- Job: the oil tank of a hydraulic gate ram. It houses the motor and carries the ram's thrust between two end flanges.
- The flanges' gasket faces stand 230.9 mm apart, with a gasket 0.45 mm thick, as clamped, at each end. Their outline is 85 mm square, with corners cut to a 98.5 mm circle.
- Four long M5 bolts, on a 61 mm square about the axis, clamp the flanges with 4.5 kN each. The ram adds up to 5.7 kN of compression.
- Centring lips on both flanges measure 78.4 mm across opposite sides.
- The motor's supports span 77 mm. Ribs on the rear flange leave a 12.4 mm circle free round each bolt.
- An M3 set screw, 20 mm from the rear face, must earth the tank to one bolt.
- Oil inside without pressure, weather outside.
- 20,000 a year.

The section is the same from end to end and both ends are flat, so I extrude it in 6063-T6, saw it and mill the gasket faces. Anodising deals with the weather.

The outside follows the flanges. A 3 mm wall leaves 79 mm inside, which gives the lips 0.3 mm a side. Each bolt gets its own channel, 9.6 mm across with a 5.6 mm bore, inside the circle that the ribs leave free. The channels keep the bolts out of the oil, so they need no seals, and give the gaskets a land round each hole.

The metal section is about 1,000 mm². Clamping and thrust together make at most 23.7 kN, or 24 MPa, which is low for this alloy.

Anodising insulates, so the M3 hole is tapped through a corner into a bolt channel, where there are 3.3 mm of metal. Its thread stays bare.

The model, in OpenSCAD:

```openscad
// Tank.

$fn = 192;

TANK_W = 85;
TANK_D = 98.5;
TANK_L = 230;
TANK_WALL = 3;  // bolt channels in the corners
CHANNEL_D = 9.6;
CHANNEL_BORE = 5.6;
BOLT_PITCH = 61;
BOND_AT = 20;  // a set screw onto a bolt earths the anodised tank
BOND_L = 4;
BOND_XY = TANK_D / 2 / sqrt(2);
BOND_D = 3;
BOLTS = [for (sx = [1, -1], sy = [1, -1]) [sx * BOLT_PITCH / 2, sy * BOLT_PITCH / 2]];
CHANNEL_FILLET = 1.5;
eps = 0.01;


// Cuts the bonding screw's hole, from the corner in to the bolt channel.
module bonding_hole() {
    translate([BOND_XY, -BOND_XY, BOND_AT])
        rotate([0, 90, 135])
            translate([0, 0, -eps])
                cylinder(d = BOND_D, h = BOND_L + 1 + eps);
}


// The ram's section: a square whose corners are arcs about the axis.
module bevelled(w, d) {
    intersection() {
        square(w, center = true);
        circle(d = d);
    }
}


// The inside of the tank, which steps round the bolts.
module tank_room(corner_d) {
    intersection() {
        square(TANK_W - 2 * TANK_WALL, center = true);
        // only the corners beside the bolts are rounded
        offset(r = CHANNEL_FILLET) offset(delta = -CHANNEL_FILLET)
            difference() {
                circle(d = TANK_D - 2 * TANK_WALL);
                for (b = BOLTS) translate(b) circle(d = corner_d);
            }
    }
}


module tank_section() {
    difference() {
        bevelled(TANK_W, TANK_D);
        tank_room(CHANNEL_D);
        for (b = BOLTS) translate(b) circle(d = CHANNEL_BORE);
    }
}


difference() {
    linear_extrude(TANK_L) tank_section();
    bonding_hole();
}
```
